Steel clips hold the corners of a toughened window, 12.7 mm thick, in the door of a vacuum oven, and a cushion is needed wherever a clip would otherwise touch the glass: eight per oven, 3,200 a year. Each clip grips 60 mm of both edges at its corner, each in a channel 14.7 mm wide inside, with 1.2 mm bend radii; its back stands 1 mm from the edge of the glass and its lip laps 4.9 mm over the face. The cushion must stay on the glass while the clip is pushed over it, carry up to 20 N of the window's weight and 16 N of spring force at about 200 °C, and keep clear of the chamber's rim, which begins 8 mm in from the glass edge.

Toughened glass can shatter if steel bears on its edge, so the cushion wraps the edge and both faces in one piece. Silicone stays elastic at 200 °C. The section is constant, so it is extruded as a channel and cut into 60 mm lengths, the length of the clip's grip.

The mouth is 12.3 mm wide, 0.4 mm less than the glass, so the pad holds itself in place until the clip goes on. Its lips are 1.2 mm thick where the clip leaves 1 mm a side. That squeezes them by a sixth and takes out any rattle. The web is 1 mm thick and fills the gap at the edge.

The lips reach 5 mm over the glass, just past the clip's own lip, and end 3 mm short of the rim. Chamfers of 0.8 mm on the outer corners let the pad seat in the clip's bends. The spring's 16 N on 60 x 5 mm is only 0.05 MPa.

The part in FreeCAD (millimetres):

```python
"""Glass pad."""

import FreeCAD as App
import Part
from FreeCAD import Vector

GLASS_T = 12.7
PAD = 1
PAD_L = 60
PAD_OUT, PAD_IN = GLASS_T / 2 + PAD, GLASS_T / 2 - 0.2
PAD_SECTION = [(-5, -PAD_OUT), (0.2, -PAD_OUT), (PAD, 0.8 - PAD_OUT), (PAD, PAD_OUT - 0.8), (0.2, PAD_OUT), (-5, PAD_OUT),
               (-5, PAD_IN), (0, PAD_IN), (0, -PAD_IN), (-5, -PAD_IN)]

points = [Vector(-PAD_L / 2, y, z) for y, z in PAD_SECTION]
section = Part.Face(Part.makePolygon(points + points[:1]))
pad = section.extrude(Vector(PAD_L, 0, 0))

result = pad
Part.show(result)
```
